Fourteen cables and hoses, 39 mm across as a bundle, rise through the middle of a robot's greased base joint; this part keeps grease and cables apart. Heights are from the underside of the fixed iron deck to which it is attached. The deck has a 48 mm bore, 18 mm long, and the heads of a ring of screws begin 52 mm from the axis below it. Above the deck, gears with a 52 mm bore turn round the part at about 1,030 rpm. At 125 to 132 mm a lip seal for a 48 mm shaft, fixed in the upper body, runs on it at up to 190°/s. The upper body's boss ends at 136 mm. Cables must not chafe at either end.

The part is a fixed seal shaft with a hole for cables. It is turned from C45, but turning alone leaves a fine spiral that can carry grease past the lip. The lip's track, from 124 to 132 mm, is therefore plunge-ground to Ra 0.2 to 0.8 µm, at the same diameter. The outside is 47.96 mm, to slip into the deck and suit the seal, and clears the gears by 2 mm all round. A 42 mm bore passes the 39 mm bundle and leaves a 3 mm wall.

A flange 76 mm across and 5 mm thick bears on the deck's underside, inside the ring of screw heads, with four M4 screws on a 63 mm circle. An O-ring groove 8 mm above it lies inside the 18 mm bore and stops grease there. The tube rises 137 mm, 1 mm past the boss, so that the cables leave over its own edge. The cables twist as the joint turns, and the corners of plain chamfers could chafe them, so both mouths of the bore have polished radii, 3 mm below and 1 mm above.

The last 4.5 mm of the outside taper to 44.5 mm to open the seal's lip at assembly. The end of a 48 mm shaft should be no wider: on a 2 mm taper to 46.4 mm, which is 1.9 mm too wide, the lip may catch. The taper starts at 132.5 mm, just past the seal, and its edges are rounded. It leaves a 1.25 mm wall at the end, enough for the mouth's 1 mm radius.

The part in build123d (millimetres):

```python
"""J1 cable tube."""

import math
from collections import namedtuple
from build123d import *

CLEAR = {3: 3.4, 4: 4.5, 5: 5.5, 6: 6.6, 8: 9, 10: 11, 12: 13.5, 16: 18}
COUNTERBORE = {4: 8, 5: 9.5, 6: 11, 8: 15, 10: 18, 16: 34}
FIT = 0.04  # what comes off a spigot or shaft that slips into its seat
Holes = namedtuple("Holes", "places d depth kind through sunk pitch point", defaults=("plain", True, None, None, 140))


def down(z, x=0, y=0):
    return Plane((x, y, z), (1, 0, 0), (0, 0, -1))


def polar(r, angle):
    return r * math.cos(math.radians(angle)), r * math.sin(math.radians(angle))


def spots(plane, *points):
    return [Plane(plane.from_local_coords(p), plane.x_dir, plane.z_dir) for p in points]


def bolt_circle(plane, d, count, start=None):
    start = 180 / count if start is None else start
    return spots(plane, *(polar(d / 2, start + 360 * k / count) for k in range(count)))


def clearance(places, d, depth, sunk=0):
    return Holes(places, CLEAR[d], depth, sunk=(COUNTERBORE[d], sunk) if sunk else None)


def drill_depth(holes):
    """How deep the full diameter of the drill goes under a blind thread or dowel seat."""
    return holes.depth + (3 * holes.pitch if holes.kind == "tap" else 1.5)


def core_size(holes):
    return {"tap": round((holes.d - (holes.pitch or 0)) * 10 + 0.01) / 10, "ream": holes.d - 0.2, "plain": holes.d}[holes.kind]


def outline(points):
    """A flat face through (x, y, corner radius) points."""
    with BuildSketch() as sketch:
        Polygon(*(p[:2] for p in points), align=None)
        for x, y, *radius in points:
            if radius and radius[0]:
                fillet(sketch.vertices().sort_by_distance((x, y, 0))[0], radius[0])
    face = sketch.face()
    return face if face.normal_at().Z > 0 else -face


def spun(points, plane=Plane.XY):
    """A body of revolution about the plane's z, through (radius, height, corner radius) points."""
    with BuildPart() as part:
        revolve(Plane(plane.origin, plane.x_dir, -plane.y_dir) * outline(points), Axis(plane.origin, plane.z_dir))
    return part.part


def sleeve(bore, d, z0, z1, plane=Plane.XY):
    return spun([(bore / 2, z0), (d / 2, z0), (d / 2, z1), (bore / 2, z1)], plane)


def cut(*solids):
    add(list(solids), mode=Mode.SUBTRACT)


def drill(*patterns):
    """Sinks patterns of holes into the part that is being built."""
    for holes in patterns:
        r, core = holes.d / 2, core_size(holes) / 2
        mouth = [(0, 0), (holes.sunk[0] / 2, 0), (holes.sunk[0] / 2, -holes.sunk[1]), (r, -holes.sunk[1])] if holes.sunk else [(0, 0), (r, 0)]
        deep = drill_depth(holes)
        end = [(0, -holes.depth)] if holes.through else [(core, -holes.depth), (core, -deep), (0, -deep - core / math.tan(math.radians(holes.point / 2)))]
        tool = spun([*mouth, (r, -holes.depth), *end])
        cut(*(place * tool for place in holes.places))


BASE_DECK_Z = 58
TUBE_D, TUBE_BORE, TUBE_FLANGE, TUBE_CIRCLE = 48, 42, 76, 63  # J1 cable tube
WHEEL_BOSS_TOP = 194


def turned(outside, inside=None):
    inside = inside or [(0, outside[0][1]), (0, outside[-1][1])]
    return spun([*outside, *inside[::-1]])


TUBE_T, TUBE_L = 5, WHEEL_BOSS_TOP + 1 - BASE_DECK_Z
TUBE_TIP, TUBE_TAPER = 44.5, 4.5  # the end's diameter, and the length of the taper that opens the seal's lip
# The lip's track, 124 to 132 above the flange, is plunge-ground to Ra 0.2 to 0.8; the radii at the bore's mouths are polished
J1_TUBE = ([(TUBE_FLANGE / 2, -TUBE_T), (TUBE_FLANGE / 2, 0), ((TUBE_D - FIT) / 2, 0), ((TUBE_D - FIT) / 2, TUBE_L - TUBE_TAPER, 2), (TUBE_TIP / 2, TUBE_L, 0.2)],
           [(TUBE_BORE / 2, -TUBE_T, 3), (TUBE_BORE / 2, TUBE_L, 1)])
J1_TUBE_HOLES = clearance(bolt_circle(down(-TUBE_T), TUBE_CIRCLE, 4), 4, TUBE_T)
TUBE_GROOVE_D, TUBE_GROOVE_Z, TUBE_GROOVE_W = TUBE_D - 2.4, 8, 2  # for an O-ring 45 x 1.5

with BuildPart() as part:
    add(turned(*J1_TUBE))
    cut(sleeve(TUBE_GROOVE_D, TUBE_D, TUBE_GROOVE_Z, TUBE_GROOVE_Z + TUBE_GROOVE_W))
    drill(J1_TUBE_HOLES)

result = part.part
```
